- Takes drive from a motor shaft to a pool robot's gear train, and shakes a cleaning comb.
- Datum: distances along the shaft from the step where its square begins.
- Shaft: 8 mm square, corners turned to 11 mm, 16.8 mm long. An M4 screw with a 12 mm washer goes into its end.
- Mating gear: 30 teeth, module 2, 20°, at 54 mm centres, face from 7.8 to 15.8 mm. The gears sit on a plate of glass-filled polypropylene and may reach 70 °C; the mesh needs 0.45 mm of backlash for their growth and for grit.
- Comb lever: a fork with two round noses of 3 mm radius, 32.3 mm between their centres, one each side of the shaft, from 0.3 to 4.3 mm. It must be driven 1.5 mm each way, five times a second, without a return spring.
- Torque 3.0 N m at 60 rpm, 4.85 N m at peak.
- Runs in pool water with grit, without grease.
- Quantity: 40,000 a year.

Centres of 54 mm against 30 teeth leave 24 teeth for this gear. Acetal runs wet without grease, and moulding makes gear and cam in one piece.

At 24 mm radius the teeth carry 3,000/24 = 125 N. With sharp roots a tooth would be only 3.25 mm thick there: loaded at its tip, on an 8 mm face, it would bear about 35 MPa, and 57 MPa at peak, before the notch adds its share. So the roots are rounded with a radius of 0.8 mm; that leaves about 27 MPa, and 44 MPa at peak. The rounding ends at 22.2 mm radius, and the mating teeth touch only from 22.8 mm outward.

The square hole bears over 15 mm. The load gathers toward the corners, which gives 11 MPa at rated torque and 17 MPa at peak; a hole only as long as the teeth would nearly double that. The hub ends 0.2 mm beyond the shaft, so the washer clamps the pinion and not the shaft.

Five lobes at 60 rpm give five strokes a second. With an odd number of lobes a crest always faces a hollow, so the cam drives both noses of the fork and needs no spring. But the fork's play and the cam's draft take 0.15 + 0.09 = 0.24 mm of the lift, so with a lift of 1.5 mm a comb that drags would be driven only about 1.3 mm each way. The lift is therefore 1.75 mm, which leaves 1.51 mm.

When the comb swings freely, crests of this height would just touch the fork's throat, below its noses. The comb lever's designer is asked to round the throat's two corners with 14 mm instead of 15.65 mm, which leaves about 0.5 mm of room.

Recesses and ribs between hub and teeth avoid thick sections that would sink.

CAD program (CadQuery, mm):

```python
"""Pinion. With the cam that shakes the comb. The square bears over 15 mm, with 11 MPa at the rated torque and 17 at the peak.
The shaft's step lies at z = 161.2, and z runs toward the shaft's end. The robot's track, wheels and idlers serve here only to set the cam against the teeth."""

import math
import cadquery as cq

SLIGHT = 0.55
AXLE_Y, AXLE_Z = 170, 57
MODULE, BACKLASH = 2, 0.45  # acetal on a glass-filled plate takes up 0.34 of it at 70 C
WHEEL_TEETH, IDLER_TEETH, PINION_TEETH = 30, 30, 24  # idlers and pinion
GEAR_FROM, GEAR_TO = 169, 177
ROOT_R = 0.8  # rounds the roots of the teeth, clear of the mating tips
MOTOR_Z = 84
IDLER_1 = (-MODULE * (PINION_TEETH + IDLER_TEETH) / 2, MOTOR_Z)
MESH = MODULE * (IDLER_TEETH + WHEEL_TEETH) / 2
WHEEL_MESH = MESH + 0.25  # opened for the draft of the wheel's teeth
CHORD = math.dist(IDLER_1, (-AXLE_Y, AXLE_Z))
LEAN = math.atan2(AXLE_Z - MOTOR_Z, -AXLE_Y - IDLER_1[0]) + math.acos((CHORD ** 2 + MESH ** 2 - WHEEL_MESH ** 2) / (2 * CHORD * MESH))
IDLER_2 = (IDLER_1[0] + MESH * math.cos(LEAN), MOTOR_Z + MESH * math.sin(LEAN))
TRACK_R = 32.25
TRACK_T = 5
TRACK_GRIP = 0.75  # moulded so far inside its running path: stretched by 0.5%, with 34 N in each run
COG_PITCH = 2 * math.tau * (TRACK_R + TRACK_T / 2) / WHEEL_TEETH  # two teeth of a wheel, at the middle of the band, about which it bends
COG_H = 2.5
TOP_GUIDE_R = 26
LOBES, CAM_R, CAM_LIFT, NOSE_R = 5, 16, 1.75, 3  # path and radius of the fork's noses: the comb's tips swing 3.1 each way at 5 Hz, and 2.7 when the comb drags
SHAFT_STEP = 161.2
SHAFT_END = 178
SHAFT_TIP = 11
SHAFT_FLAT = 4


def tan(degrees):
    return math.tan(math.radians(degrees))


def polar(r, degrees):
    return r * math.cos(math.radians(degrees)), r * math.sin(math.radians(degrees))


def upright(d, at, start, end, draft):
    """A round pin, boss or bore of diameter d at start; it narrows by the draft on its way."""
    height = end - start
    return cq.Solid.makeCone(d / 2, d / 2 - height * tan(draft), height, cq.Vector(*at, start))


def teeth(count, z):
    """The outline of an involute gear of 20 degrees, with a tooth on +X."""
    pitch_r = MODULE * count / 2
    base_r, root_r, tip_r = pitch_r * math.cos(math.radians(20)), pitch_r - 1.25 * MODULE, pitch_r + MODULE

    def involute(r):
        a = math.acos(min(base_r / r, 1))
        return math.tan(a) - a

    def half(r):
        return math.degrees((math.pi * MODULE - BACKLASH) / 4 / pitch_r + involute(pitch_r) - involute(r))

    step = 360 / count
    gear = cq.Workplane("XY", origin=(0, 0, z)).moveTo(*polar(root_r, -half(root_r)))
    for k in range(count):
        a = k * step
        if k:
            gear = gear.lineTo(*polar(root_r, a - half(root_r)))
        gear = (
            gear.threePointArc(polar(pitch_r, a - half(pitch_r)), polar(tip_r, a - half(tip_r)))
            .threePointArc(polar(tip_r, a), polar(tip_r, a + half(tip_r)))
            .threePointArc(polar(pitch_r, a + half(pitch_r)), polar(root_r, a + half(root_r)))
        )
    return gear.close()


def shaft_section(z, radius, flat):
    """A round with four flats, the first toward +X."""
    a = math.degrees(math.acos(flat / radius))
    section = cq.Workplane("XY", origin=(0, 0, z)).moveTo(*polar(radius, -a))
    for turn in (0, 90, 180, 270):
        section = section.lineTo(*polar(radius, turn + a)).threePointArc(polar(radius, turn + 45), polar(radius, turn + 90 - a))
    return section.close().val()


def cam_outline(z, inset=0.0):
    """With an odd number of lobes it is equally wide all round, and so drives the fork both ways."""
    points = []
    for k in range(12 * LOBES):
        phase = math.radians(30 * k)
        angle, r = CAM_TURN + 30 * k / LOBES, CAM_R + CAM_LIFT * math.cos(phase)
        lean = math.degrees(math.atan2(CAM_LIFT * LOBES * math.sin(phase), r))
        points.append(cq.Vector(*polar(r, angle), z) - cq.Vector(*polar(NOSE_R + inset, angle + lean), 0))
    return cq.Wire.assembleEdges([cq.Edge.makeSpline(points, periodic=True)])


def track_length(out=0.0):
    """The length of the track's inner face as it runs, or of a path so far outside it."""
    a, ra = (AXLE_Y, AXLE_Z), TRACK_R + out
    b, rb = (-IDLER_1[0], MOTOR_Z), TOP_GUIDE_R + COG_H + out
    span = math.dist(a, b)
    leave = math.atan2(b[1] - a[1], b[0] - a[0]) - math.acos((ra - rb) / span)
    rounds = ra * (leave + math.pi / 2) + rb * (math.pi / 2 - leave)
    return 2 * (a[0] + b[0] + math.sqrt(span ** 2 - (ra - rb) ** 2) + rounds)


LUGS = round(track_length(TRACK_T / 2) / COG_PITCH)  # the running path is 62 pitches long
TRACK_MIDDLE = TRACK_T / 2 - TRACK_GRIP


def meshed(turn, at, count, other, other_count):
    """The turn of a gear that meshes with one that is turned so."""
    line = math.degrees(math.atan2(other[1] - at[1], other[0] - at[0]))
    return line + 180 + 180 / other_count - (turn - line) * count / other_count


FRONT = (-AXLE_Y, AXLE_Z)
MOTOR = (0, MOTOR_Z)
REAR_TURN = math.degrees((LUGS // 4 * track_length(TRACK_MIDDLE) / LUGS - AXLE_Y) / (TRACK_R + TRACK_MIDDLE)) - 90 + 180 / WHEEL_TEETH
FRONT_TURN = 180 - REAR_TURN
IDLER_2_TURN = meshed(FRONT_TURN, FRONT, WHEEL_TEETH, IDLER_2, IDLER_TEETH)
IDLER_1_TURN = meshed(IDLER_2_TURN, IDLER_2, IDLER_TEETH, IDLER_1, IDLER_TEETH)
PINION_TURN = 90 + math.remainder(meshed(IDLER_1_TURN, IDLER_1, IDLER_TEETH, MOTOR, PINION_TEETH) - 90, 360 / PINION_TEETH)
CAM_TURN = 90 / LOBES - PINION_TURN  # of a lobe on the pinion; the comb hangs plumb

web = GEAR_FROM + 3
pinion = (
    teeth(PINION_TEETH, GEAR_FROM)
    .extrude(GEAR_TO - GEAR_FROM)
    .edges("|Z")
    .filter(lambda edge: math.hypot(edge.Center().x, edge.Center().y) < MODULE * PINION_TEETH / 2)
    .fillet(ROOT_R)
    .cut(upright(38, (0, 0), web, GEAR_TO + 1, -1))
    .union(upright(16, (0, 0), web, SHAFT_END + 0.2, 1))
    .union(cq.Solid.makeLoft([cam_outline(SHAFT_STEP, 0.09), cam_outline(GEAR_FROM)], True))
)

narrowing = 2 * (GEAR_TO - web) * tan(1)
rib = (
    cq.Workplane("XY", origin=(13.5, 0, web))
    .rect(12.4, 2)
    .workplane(offset=GEAR_TO - web)
    .rect(12.4 - narrowing, 2 - narrowing)
    .loft(ruled=True)
)
for k in range(6):
    pinion = pinion.union(rib.rotate((0, 0, 0), (0, 0, 1), k * 60))

pinion = pinion.cut(upright(19.3, (0, 0), SHAFT_STEP, GEAR_FROM, SLIGHT).cut(upright(15.8, (0, 0), SHAFT_STEP, GEAR_FROM, -SLIGHT)))
for k in range(LOBES):
    pinion = pinion.cut(upright(4, polar(10.2, CAM_TURN + k * 360 / LOBES), SHAFT_STEP, GEAR_FROM, 1))

square = [
    shaft_section(z, SHAFT_TIP / 2 + 0.1 + ease, SHAFT_FLAT + 0.03 + ease)
    for z, ease in ((SHAFT_STEP, 0.3), (SHAFT_STEP + 1, 0), (SHAFT_END - 0.8, 0), (SHAFT_END + 0.2, 0.3))
]
pinion = pinion.cut(cq.Solid.makeLoft(square, True))

result = pinion
```
